- The catch wheel of a robot joint's power-off brake. It turns with the motor shaft until a pin drops into its path, then slips under friction so that the gear isn't shocked.
- Datum: the face of a bronze washer, 46.8 mm across, which turns with the shaft.
- A nut's face, 36 to 48 mm across, presses from 1.5 mm above with 450 N. The nut turns with the shaft too, and so does the 30 mm neck inside the wheel.
- Pin: 7.9 mm across, its centre 33.5 mm from the axis. It drops from 2 mm above the datum down to it.
- The pin's guide has a slot for the wheel, from 0.5 mm below the datum to 2 mm above, open out to a radius of 32 mm.
- Once down, the pin must catch within a quarter turn, at up to 2,525 rpm.
- Slip torque: 1.7 to 3.4 N m.
- 3,000 needed yearly.

Catching within a quarter turn asks for four arms. The wheel is flat, so it is laser-cut from 1.5 mm stainless 420. It is then hardened and tempered to about 50 HRC against the pin's blows. So thin a wheel warps when quenched, so it is clamped flat for tempering.

The middle is a disc 40 mm across with a 30.2 mm bore, free to turn on the neck. The nut rubs on its outer 2 mm and on the first 4 mm of the arms, so the friction acts at a known radius of about 20 mm.

The arms reach a radius of 31.5 mm. That is 0.5 mm short of the guide's slot end, and overlaps the pin by 2 mm. They taper from 5.5 mm to about 2.6 mm, so that bending spreads along them instead of gathering at the root, which has 2 mm blends.

The round pin meets an arm at the corner of its tip. At the highest slip torque it pushes there with 3.4 N m / 31.5 mm = 108 N. At the root that gives 108 × 11.5 / (1.5 × 5.5² / 6) = 164 MPa. The peak of the first blow is higher and needs a test.

At 2,525 rpm the wheel's own spin holds about 0.12 J, and an arm's stiffness is roughly 3,000 N/mm. While the arm bends, the friction still drives the wheel on with up to 108 N. The first blow is then near 108 + √(108² + 2 × 3,000 × 120) = 960 N, or 1,460 MPa at the root. Soft 420 yields at about 350 MPa and would be bent, so the wheel is hardened to about 50 HRC, where it yields at about 1,350 MPa. Even then the edges of the root yield slightly, though the arm gives way across its whole width only at 1.5 times that, about 2,000 MPa. Whether it stays straight enough and free of cracks, the test must settle.

The part in CadQuery (millimetres):

```python
"""Large brake star. Slips between washer and nut when the pin catches an arm at speed."""

import math

import cadquery as cq

BRAKE_ANGLE = 266
STAR_THICK = 1.5  # stainless 420, hardened to about 50 HRC after cutting
STAR_PLAY = 0.1
ARMS = 4
ARM_ROOT = 6
ARM_TIP = 2.5
ARM_BLEND = 2


class LARGE:
    """Base, shoulder and elbow."""
    # brake
    neck, star_root, star_r = 30, 20, 31.5


def star(s):
    """The tapered arms bend, which softens the blow on the pin."""
    root, tip = s.star_root - ARM_BLEND, s.star_r + 0.5
    arm = (
        cq.Workplane("XY")
        .polyline([(root, -ARM_ROOT / 2), (tip, -ARM_TIP / 2), (tip, ARM_TIP / 2), (root, ARM_ROOT / 2)])
        .close()
        .extrude(STAR_THICK)
    )
    body = cq.Workplane("XY").circle(s.star_root).extrude(STAR_THICK)
    for i in range(ARMS):
        angle = BRAKE_ANGLE + 180 / ARMS + i * 360 / ARMS
        body = body.union(arm.rotate((0, 0, 0), (0, 0, 1), angle))
    body = body.intersect(cq.Workplane("XY").circle(s.star_r).extrude(STAR_THICK))
    return (
        body.edges("|Z")
        .filter(lambda e: math.hypot(e.Center().x, e.Center().y) < s.star_root + 1)
        .fillet(ARM_BLEND)
        .faces(">Z")
        .workplane(origin=(0, 0, 0))
        .hole(s.neck + 2 * STAR_PLAY)
    )


s = LARGE

result = star(s)
```
